A welding torch's neck leaves its plastic sleeve through a 19 mm hole in a front face 42 mm across, but the neck's blackened stainless jacket is only 16 mm thick. The part needed here closes that gap against spatter and keeps the jacket, which begins 1 mm in front of the face, from being pushed back into the sleeve when the nozzle end is screwed up. The neck is straight for about 200 mm from the face; inside the jacket, insulated from it by a braided glass sleeve, runs a half-hard copper tube that must not be softened by the way the part is fixed, and 1,000 are needed a year.

The part is a plain collar on the jacket. At 28 mm outside diameter it overlaps the 19 mm hole by 4.5 mm all round, so it both covers the gap and stops against the sleeve. I leave 0.3 mm between the two faces, so that the collar doesn't hold the neck off its own seat.

It must be fixed without much heat. Soft solder of tin and silver melts near 220 °C, too cool to anneal half-hard copper. It wets the jacket only on bright metal and with an acid flux for stainless steel, which would soak into the glass sleeve. So the blackening comes off under the collar, and the jacket is tinned there, wiped thin and washed while it is still empty. The collar is then soldered on with rosin flux, which needs no washing. The bore is 16.1 mm, which leaves the thin gap that solder needs to creep in.

Free-cutting brass C360 solders well and is turned from 28 mm bar in one clamping. The length is 34.7 mm. The front edge has a 2 mm chamfer, the others 0.5 mm, and the outside is nickel-plated.

The part in build123d (millimetres):

```python
"""Neck ferrule. z runs forward along the neck; the sleeve's front face is at z = 303."""

import math
from functools import cache
from build123d import *

LEAD_IN = 0.5
UP = Plane.XY
SOCKET_X = (303, 338)
JACKET_D = 16


def rounded(corners):
    """For each corner (u, v, radius): the point where its arc begins, its middle and its end."""
    arcs = []
    for before, (u, v, r), after in zip((corners[-1], *corners), corners, (*corners[1:], corners[0])):
        tip = Vector(u, v)
        a, b = (Vector(*before[:2]) - tip).normalized(), (Vector(*after[:2]) - tip).normalized()
        half = math.radians(a.get_angle(b)) / 2
        arcs.append((tip + a * r / math.tan(half), tip + (a + b).normalized() * (r / math.sin(half) - r), tip + b * r / math.tan(half)) if r else (tip,))
    return arcs


def outline(corners):
    arcs, edges = rounded(corners), []
    for arc, following in zip(arcs, (*arcs[1:], arcs[0])):
        if len(arc) == 3:
            edges.append(Edge.make_three_point_arc(*arc))
        edges.append(Edge.make_line(arc[-1], following[0]))
    return Face(Wire(edges))


def broken(profile):
    """A half section (diameter, level, chamfer) as points (radius, level), with its chamfers cut."""
    points, tips = [], [Vector(p[0] / 2, p[1]) for p in profile]
    for before, tip, after, p in zip((tips[-1], *tips), tips, (*tips[1:], tips[0]), profile):
        points += [tip + (other - tip).normalized() * p[2] for other in (before, after)] if len(p) > 2 and p[2] else [tip]
    return [(round(p.X, 4), round(p.Y, 4)) for p in points]


def revolved(plane, corners, spots):
    """Corners (radius, level, fillet), revolved about the plane's normal at each spot."""
    solid = Solid.revolve(Rot(0, 0, 7) * Plane.XZ.location * outline(corners), 360, Axis.Z)
    return [plane * Pos(*spot) * solid for spot in spots]


def spun(plane, corners, spots=((0, 0),), mode=Mode.ADD):
    add(revolved(plane, corners, spots), mode=mode)


def turned(profile, plane=UP, spots=((0, 0),), mode=Mode.ADD):
    spun(plane, [(r, z, 0) for r, z in broken(profile)], spots, mode)


C = LEAD_IN
NECK_FERRULE = ((JACKET_D + 0.1, SOCKET_X[0] + 0.3, C), (28, SOCKET_X[0] + 0.3, C), (28, SOCKET_X[1], 2), (JACKET_D + 0.1, SOCKET_X[1], C))


@cache
def make_neck_ferrule():
    with BuildPart() as ferrule:
        turned(NECK_FERRULE)
    return ferrule.part


result = make_neck_ferrule()
```
